At the end of a sweeper's lifting arm, this part holds the gearmotor of a side brush. Datum is the lower pivot axis. The arm's fork is 118 mm wide inside and pivots there on both sides; a single link pivots 47 mm above, on one side, and stays parallel to the arm. All pivots are M8 shoulder screws. The brush must lean 3° forward when the two pivots stand upright over each other.

The motor stands shaft down, 40 mm ahead of the datum, with its mounting face 25 mm below it. It is 100 mm across, with a 36 mm pilot and four M6 threads on a 62 mm circle. A mist nozzle's bracket is screwed on 96 mm ahead, by two M5 screws 44 mm apart. Hitting a post can push the brush back with 2,560 N, 74 mm below the datum. Wet, gritty work; 300 a year.

The worst blow gives 2,560 N × 74 mm = 189 N m about the lower pivots. The link, 47 mm higher, answers with 4.0 kN on a single hole. In 4 mm sheet an M8 screw then bears with 4,030 / (8 × 4) = 126 MPa. The lower hole on the link's side bears more, as it answers the link's whole force and half the push: 4,030 + 1,280 = 5,310 N, or 166 MPa. S235 takes both.

A laser-cut U suits both jobs: its web seats the motor, and its sides become the pivot ears. It is 117 mm wide outside, so it has 0.5 mm of play on each side in the fork, and 109 mm inside clears the 100 mm motor. The sides are 40 mm high in front and rise to 90 mm only at the pivots.

The lean costs nothing. The upper holes are set on a line 3° off square to the web, so the whole carrier tilts once both pivots are in. Two pressed-in M5 nuts in the web hold the nozzle's bracket.

The model, in CadQuery:

```python
"""Motor carrier. Forward is -y and up is +z; the lower pivot axis runs along x at y = -200, z = 215."""

import math
import cadquery as cq

CLEAR = {3: 3.4, 4: 4.5, 5: 5.5, 6: 6.6, 8: 9, 10: 11, 12: 13.5, 16: 17}  # clearance holes; tapped holes are drawn at the thread's size
CLINCH = {4: (5.4, 7.9, 2), 5: (6.4, 8.7, 2), 6: (8.7, 11, 4)}  # hole, body, height
ARM_T = 4
BRUSH_Y = -560
SWING_Y = -320
REACH = SWING_Y - BRUSH_Y
ARM_Z = 186
ARM_W = 126
ARM_PIVOT_Z = 215
ARM_LONG = 200
LINK_Z = 262
TILT = 3  # the brush leans forward, so that only its front sweeps
CARRIER_W = ARM_W - 2 * ARM_T - 1
BRUSH_MOTOR_PCD = 62
NOZZLE_SCREWS = [(-22, -296), (22, -296)]


def channel(wide, front, heel, edge):
    """A U whose web runs from front to heel; edge is the rest of a flange's outline, as (y, z, radius)."""
    points = [(front, ARM_Z), (heel, ARM_Z)] + [p[:2] for p in edge]
    body = cq.Workplane("YZ", origin=(-wide / 2, 0, 0)).polyline(points).close().extrude(wide)
    for y, z, radius in edge:
        if radius:
            body = body.edges("|X").edges(cq.selectors.NearestToPointSelector((0, y, z))).fillet(radius)
    # The inside radius of the bends is the sheet's thickness
    body = body.faces("<Z").edges("|Y").fillet(2 * ARM_T)
    inside = (
        cq.Workplane("XY", origin=(0, -REACH, ARM_Z + ARM_T))
        .box(wide - 2 * ARM_T, 200, 100, centered=(True, True, False))
        .faces("<Z").edges("|Y").fillet(ARM_T)
    )
    return body.cut(inside)


front, heel, back, top = -REACH - 68, 6 - ARM_LONG, 16 - ARM_LONG, LINK_Z + 14
carrier = channel(CARRIER_W, front, heel, [
    (heel, ARM_Z + 11, 0),
    (back, ARM_Z + 21, 0),
    (back, top, 10),
    (-ARM_LONG - 16, top, 10),
    (-REACH - 20, ARM_Z + 40, 20),
    (front, ARM_Z + 40, 6),
])

# Pivot holes through both flanges
tilt = math.radians(TILT)
pivots = [
    (-ARM_LONG + up * math.sin(tilt), ARM_PIVOT_Z + up * math.cos(tilt))
    for up in (0, LINK_Z - ARM_PIVOT_Z)
]
carrier = carrier.cut(cq.Workplane("YZ").pushPoints(pivots).circle(8.2 / 2).extrude(ARM_W, both=True))

# Motor and nozzle holes through the web
motor = cq.Workplane("XY", origin=(0, -REACH, ARM_Z - ARM_T))
carrier = (
    carrier
    .cut(motor.circle(36.4 / 2).extrude(3 * ARM_T))
    .cut(motor.polarArray(BRUSH_MOTOR_PCD / 2, 45, 360, 4).circle(CLEAR[6] / 2).extrude(3 * ARM_T))
    .cut(
        cq.Workplane("XY", origin=(0, 0, ARM_Z - ARM_T))
        .pushPoints(NOZZLE_SCREWS).circle(CLINCH[5][0] / 2).extrude(3 * ARM_T)
    )
)

result = carrier
```
